- Holds the focusing lens of a CO2 laser and blows air at the cut. 100 a year.
- Datum: its top face, on the beam; depths are measured downward.
- It screws onto a tube, M22 x 1, that reaches 9 deep, and so clamps an arm's flat eye above it.
- Lens: 20 across, 2 thick at its edge, flat side down, focusing 49.7 below that side. An O-ring of 1.5 section between tube and lens should be squeezed by a fifth.
- Beam: 8 across at the lens. It must touch nothing.
- Air: 2 bar, through a bought M5 fitting 12 across. The arm behind reaches 16 deep, and the fitting has to pass under it as the part is screwed on.
- The tip may reach 51 deep at most, and may be pushed with 135 N.
- Removed by hand to clean the lens.

All but the air port lies round the beam, so I turn it from 6061 and mill the port's flat.

The seal fixes the lens seat: 9 for the tube, 1.2 for the squeezed ring and 2 for the lens make 12.2 mm. The focus then lies 61.9 mm deep.

Below the lens the bore narrows in steps of 14, 8, 5 and 3 mm, always wider than the beam. It is tightest where the 3 mm orifice begins, 46 mm deep: the beam is 8 x 15.9 / 49.7 = 2.6 mm there. The part is 49 mm long, 2 mm short of its limit.

The air port sits 24 mm deep. The fitting's upper edge is then at 18 mm, and passes 2 mm under the arm. Its flat leaves 4 mm of wall for the M5 thread.

Outside, a 28 mm collar gives grip for the hand and a broad face against the eye. A cone runs down to a 5 mm tip.

The part in build123d (millimetres):

```python
"""Nozzle."""

from functools import cache
from build123d import *

NOZZLE_L = 49
NOZZLE_D = 28
COLLAR_L = 15
NOZZLE_WAIST = 25
CONE_L = 15
CONE_D = 19
TIP_D = 5
TUBE_THREAD_D = 22
TUBE_THREAD_L = 9
LENS_D = 20
LENS_SEAT = 12.2
NOZZLE_BORES = [(14, 31), (8, 40), (5, 46), (3, NOZZLE_L)]  # clear of an 8 mm beam on its way to the focus
AIR_Z, AIR_FLAT, AIR_SEAT = 24, 11, 15
PITCH_OF = {3: 0.5, 4: 0.7, 5: 0.8, 6: 1, 8: 1.25}
UP, DOWN = (Align.CENTER, Align.CENTER, Align.MIN), (Align.CENTER, Align.CENTER, Align.MAX)


def facing(origin, normal, x_dir=None):
    return Location(Plane(origin=origin, x_dir=x_dir, z_dir=normal))


def outline(corners):
    """A face through corners (x, y) or (x, y, radius)."""
    with BuildSketch() as face:
        with BuildLine():
            Polyline(*[c[:2] for c in corners], close=True)
        make_face()
        for x, y, radius in (c for c in corners if len(c) > 2):
            fillet(face.vertices().sort_by_distance((x, y, 0))[0], radius)
    return face.sketch


def turned(profile):
    """The half section (radius, z) of a round piece."""
    return Plane.XZ * outline(profile)


def bore(d, depth, lead_in=0):
    Cylinder(d / 2, depth, align=DOWN, mode=Mode.SUBTRACT)
    if lead_in:
        Cone(d / 2, d / 2 + lead_in, lead_in, align=DOWN, mode=Mode.SUBTRACT)


def tapped(d, thread, drilled=0, pitch=None):
    bore(d, thread)
    if drilled:
        bore(d - (pitch or PITCH_OF[d]), drilled)


NOZZLE_SIDE = [(NOZZLE_D / 2 - 1, 0), (NOZZLE_D / 2, -1), (NOZZLE_D / 2, 1.5 - COLLAR_L), (NOZZLE_WAIST / 2, -COLLAR_L), (NOZZLE_WAIST / 2, CONE_L + 2 - NOZZLE_L),
               (CONE_D / 2, CONE_L - NOZZLE_L), (TIP_D / 2, -NOZZLE_L)]


@cache
def make_nozzle():
    with BuildPart() as nozzle:
        revolve(turned([(0, 0), *NOZZLE_SIDE, (0, -NOZZLE_L)]), Axis.Z)
        tapped(TUBE_THREAD_D, TUBE_THREAD_L - 1.5, TUBE_THREAD_L + 0.2, pitch=1)
        bore(LENS_D + 0.2, LENS_SEAT)
        for d, depth in NOZZLE_BORES:
            bore(d, depth)
        with Locations(facing((AIR_FLAT, 0, -AIR_Z), (1, 0, 0))):
            Cylinder(AIR_SEAT / 2, 5, align=UP, mode=Mode.SUBTRACT)
            tapped(5, AIR_FLAT)
    return nozzle.part


result = make_nozzle()
```
